Design the moving body that carries a vacuum nozzle on a ball carriage. From the nozzle's axis at the front face, where a nozzle plate 15 mm wide lies from 19 mm inward to 8 mm outward: a 6.9 mm spigot, 6 mm long with a 5.5 × 1 mm O-ring; an M4 screw 14 mm inward; a pressed 2.5 mm dowel 7 mm inward, 1.5 mm off the middle plane; an M5 air fitting outside, 14.5 mm back; an M3 spring post inside, 23.5 mm back. The carriage's back, 20 mm wide, lies 14.5 mm outward, centred 69 mm back, with M3 threads 15 mm apart across, 3 mm deep. Pusher screws, M3, sit 29 and 39 mm outward, their face 36.5 mm back, and bring 15 N. A fixed tongue, 3 mm wide, reaches 16 mm outward; its rear face, 57.5 mm back, ends the forward stroke. Backward, after 20 mm, the body meets a fixed foot now 56 mm back, 11 mm thick and reaching from 13.5 mm inward to 4.5 mm outward. Beside it two screw heads, 3.5 mm wide, 4 mm apart and 7.5 mm outward, stand 0.1 mm proud of it. 200 a year.

The rear stop sets the block's length: 56 mm less 20 mm of travel is 36 mm. A 10 mm recess, 2 mm deep, in its rear face clears the two screw heads, so the body lands on the foot and not on them.

An arm runs back from the block and thickens to a 22 mm pad over the carriage. Its shoulder, 2 mm high, squares the body to the carriage. Two notches leave 2.5 mm under the screw heads, so short M3 screws suffice.

The tongue runs in a slot 9 mm wide inside the arm, with 0.5 mm under its tip. The slot's far end, 57.5 mm back, ends the forward stroke, so the carriage takes no blow.

Two blind 3 mm drillings join the air port to the nozzle's 7 mm reamed socket, without plugs. Everything is milled from one block of 6061-T6, which a few hundred a year favour over a casting that would still need all these seats cut.

The model, in CadQuery:

```python
"""Carriage body.

Origin on the nozzle's axis at the front face; x runs back. y is counted outward until the last step
mirrors the body, so that outward is -y in the result. NOSE_X, NOZZLE_Y, FOOT_Y0, LOWER_CARRIAGE_X and
BORED_RAIL_X have another origin: the back of the fixed bridge that carries the foot, midway between its
two nozzles, with this nozzle at y = -NOZZLE_Y.
"""

import math
import cadquery as cq

PITCH = {1.2: 0.25, 2: 0.4, 3: 0.5, 4: 0.7, 5: 0.8}  # ISO metric coarse
CLEARANCE = {2: 2.2, 3: 3.4, 4: 4.5}  # ISO 273: fine for M2, medium for the others
LEAD_IN = 0.3  # chamfer on bores and spigots
REAM_STOCK, REAM_SHORT = 0.2, 0.6  # left in a hole for its reamer, which stops short of the drill's point
DRILL_POINT = 140
PAD_T = 21  # the carriage's pad rises half of this above the middle plane
STRIP_T = 17  # outer strip of the body, its tab and the arm
CORE_T = 15  # inner part of a body, its lug and the nozzle plate
UNDER = 11.5  # from the middle plane down to the back of a carriage's shoulder
GUIDE_H = 10
CARRIAGE_W = 20
GUIDE_SCREW = 3
CARRIAGE_HOLES = 15
BORED_RAIL_L = 45
LEDGE_H = 2  # reference shoulder under the carriage
SLOT_W, SLOT_R, SLOT_DEPTH = 9, 3, 2  # stop slot, sunk under the level of the carriage's seat
FOOT_Y0 = -54.5
LOWER_CARRIAGE_X = -35
BORED_RAIL_X = -24
NOSE_X, NOZZLE_Y = -104, 50
BODY_L, INNER_Y, STRIP_Y, OUTER_Y = 36, -6, 11, 22
LUG_L, LUG_Y = 9, -20
TAB_X0, TAB_X1, TAB_Y, TAB_R, TAB_CHAMFER = 31.5, 36.5, 43, 3, 2
TAB_SCREW, TAB_HOLES = 3, (29, 39)
CROSS_HOLE_D, CROSS_HOLE_X, CROSS_HOLE_Y = 3.5, 35, 17
PORT_X, POST_X = 14.5, 23.5
PORT, PORT_TAP, PORT_LEAD_IN = 5, 5.5, 0.15  # standard M5 x 0.8 air port, with a flat land for the gasket
PASSAGE_D, PASSAGE_L = 3, 17.5  # vacuum drillings
SOCKET_D, SOCKET_L, SOCKET_LEAD_IN = 7, 7, 0.6  # H7, takes the sleeve's spigot and its O-ring
POST_SCREW, POST_TAP = 3, 6  # thread for a spring post
PLATE_SCREW, PLATE_SCREW_Y = 4, -14
DOWEL_D, DOWEL_Y, DOWEL_Z = 2.5, -7, 1.5  # ISO 2338; it clocks the nozzle plate about the spigot
DOWEL_IN = 5
DOWEL_PRESS = 0.02
PAD_X0, PAD_X1 = 55, 76.5
PAD_Y = GUIDE_H - FOOT_Y0 - NOZZLE_Y
NECK_Y = PAD_Y - LEDGE_H
PAD_SCREW_X = LOWER_CARRIAGE_X - NOSE_X
PAD_NOTCH_W, PAD_NOTCH_Y = 6.5, 17
PAD_SEAT_R = 3  # where the shoulder meets the step
RECESS_D, RECESS_Y, RECESS_DEPTH = 10, 5.5, 2  # room for the stop screws' heads when the body closes on the foot
LOWER_SLOT_X1 = BORED_RAIL_X - BORED_RAIL_L / 2 - NOSE_X  # in the carriage body


def point_length(d):
    return d / 2 / math.tan(math.radians(DRILL_POINT / 2))


def tap_drill(d, depth):
    """Diameter and depth of the hole that is drilled for a blind thread."""
    return round(d - PITCH[d], 2), depth + 2 * PITCH[d]


def reamer_drill(d, depth):
    """Diameter and depth of the hole that is drilled for a blind reamed one."""
    return round(d - REAM_STOCK, 2), depth + REAM_SHORT


def bore(*steps, lead_in=LEAD_IN, blind=True):
    """The room of a stepped hole that runs down from z = 0; each step is (diameter, depth)."""
    mouth = steps[0][0] / 2
    points, top = [(0, 0), (mouth + lead_in, 0)], lead_in
    for (d, depth), (next_d, _) in zip(steps, [*steps[1:], (0, 0)]):
        points += [(d / 2, -top), (d / 2, -depth)]
        top = depth + point_length(d - next_d) * bool(blind or next_d)
    points.append((0, -top))
    return cq.Workplane("XZ").polyline(points).close().revolve(360, (0, 0, 0), (0, 1, 0)).val()


def tapped(d, depth):
    return bore((d, depth), tap_drill(d, depth))


def through(d, depth, lead_in=LEAD_IN):
    return bore((d, depth), lead_in=lead_in, blind=False)


def facing(origin, normal):
    return cq.Location(cq.Plane(origin=origin, normal=normal))


def manifold():
    """Block, lug, tab and vacuum passage."""
    core = (
        cq.Workplane("XY")
        .polyline([(0, LUG_Y), (LUG_L, LUG_Y), (LUG_L, INNER_Y), (BODY_L, INNER_Y), (BODY_L, STRIP_Y), (0, STRIP_Y)])
        .close()
        .extrude(CORE_T / 2, both=True)
    )
    strip = (
        cq.Workplane("XY")
        .polyline([(0, STRIP_Y), (BODY_L, STRIP_Y), (BODY_L, OUTER_Y), (TAB_X1, OUTER_Y), (TAB_X1, TAB_Y), (TAB_X0, TAB_Y),
                   (TAB_X0, OUTER_Y), (0, OUTER_Y)])
        .close()
        .extrude(STRIP_T / 2, both=True)
        .edges("|Z")
        .edges(cq.selectors.NearestToPointSelector((TAB_X0, OUTER_Y, 0)))
        .fillet(TAB_R)
        .edges("|X and >Y")
        .chamfer(TAB_CHAMFER)
    )
    block = core.union(strip)
    # The machine's pusher is screwed to the tab
    for y in TAB_HOLES:
        block = block.cut(through(TAB_SCREW, TAB_X1 - TAB_X0).moved(facing((TAB_X1, y, 0), (1, 0, 0))))
    # Vacuum passage from the M5 port to the sleeve's socket
    port = bore((PORT, PORT_TAP), tap_drill(PORT, PORT_TAP), (PASSAGE_D, OUTER_Y), lead_in=PORT_LEAD_IN)
    block = block.cut(port.moved(facing((PORT_X, OUTER_Y, 0), (0, 1, 0))))
    socket = bore((SOCKET_D, SOCKET_L), reamer_drill(SOCKET_D, SOCKET_L), (PASSAGE_D, PASSAGE_L), lead_in=SOCKET_LEAD_IN)
    block = block.cut(socket.moved(facing((0, 0, 0), (-1, 0, 0))))
    # Screw and dowel of the nozzle plate, and the thread for a spring post
    block = block.cut(through(PLATE_SCREW, LUG_L).moved(facing((0, PLATE_SCREW_Y, 0), (-1, 0, 0))))
    dowel = bore((DOWEL_D - DOWEL_PRESS, DOWEL_IN), reamer_drill(DOWEL_D, DOWEL_IN))
    block = block.cut(dowel.moved(facing((0, DOWEL_Y, DOWEL_Z), (-1, 0, 0))))
    return block.cut(tapped(POST_SCREW, POST_TAP).moved(facing((POST_X, INNER_Y, 0), (0, -1, 0))))


ramp, under_ramp = (PAD_T - STRIP_T) / 2, UNDER - STRIP_T / 2

# The arm rises up a ramp to the pad for the size 9 carriage
arm = (
    cq.Workplane("XZ", origin=(0, OUTER_Y, 0))
    .polyline([(BODY_L, -STRIP_T / 2), (PAD_X0 - under_ramp, -STRIP_T / 2), (PAD_X0, -UNDER), (PAD_X1, -UNDER),
               (PAD_X1, PAD_T / 2), (PAD_X0, PAD_T / 2), (PAD_X0 - ramp, STRIP_T / 2), (BODY_L, STRIP_T / 2)])
    .close()
    .extrude(OUTER_Y - NECK_Y)
)
# The carriage's seat leaves its reference shoulder on the underside
seat = (
    cq.Workplane("XZ", origin=(0, PAD_Y, 0))
    .moveTo(PAD_X0, -CARRIAGE_W / 2)
    .rect(PAD_X1 - PAD_X0, PAD_T, centered=False)
    .extrude(LEDGE_H)
    .edges("|Y and <X and <Z")
    .fillet(PAD_SEAT_R)
)
# The far end of this slot ends the forward stroke
stop_slot = (
    cq.Workplane("XZ", origin=(0, PAD_Y + SLOT_DEPTH, 0))
    .moveTo((BODY_L + LOWER_SLOT_X1) / 2, 0)
    .rect(LOWER_SLOT_X1 - BODY_L, SLOT_W)
    .extrude(SLOT_DEPTH + LEDGE_H)
    .edges("|Y")
    .fillet(SLOT_R)
)
notches = (
    cq.Workplane("XZ", origin=(0, OUTER_Y, 0))
    .pushPoints([(PAD_SCREW_X, k * CARRIAGE_HOLES) for k in (-1, 1)])
    .slot2D(CARRIAGE_HOLES + PAD_NOTCH_W, PAD_NOTCH_W, 90)
    .extrude(OUTER_Y - PAD_NOTCH_Y)
)
body = manifold().union(arm).cut(seat).cut(stop_slot).cut(notches)
for k in (-1, 1):
    screw_hole = through(CLEARANCE[GUIDE_SCREW], PAD_NOTCH_Y - PAD_Y)
    body = body.cut(screw_hole.moved(facing((PAD_SCREW_X, PAD_NOTCH_Y, k * CARRIAGE_HOLES / 2), (0, 1, 0))))

cross_hole = cq.Workplane("XY", origin=(CROSS_HOLE_X, CROSS_HOLE_Y, 0)).circle(CROSS_HOLE_D / 2).extrude(STRIP_T, both=True)
# Recess for the stop screws' heads
recess = cq.Workplane("YZ", origin=(BODY_L, RECESS_Y, 0)).circle(RECESS_D / 2).extrude(-RECESS_DEPTH)

result = body.cut(cross_hole).cut(recess).mirror("XZ")
```
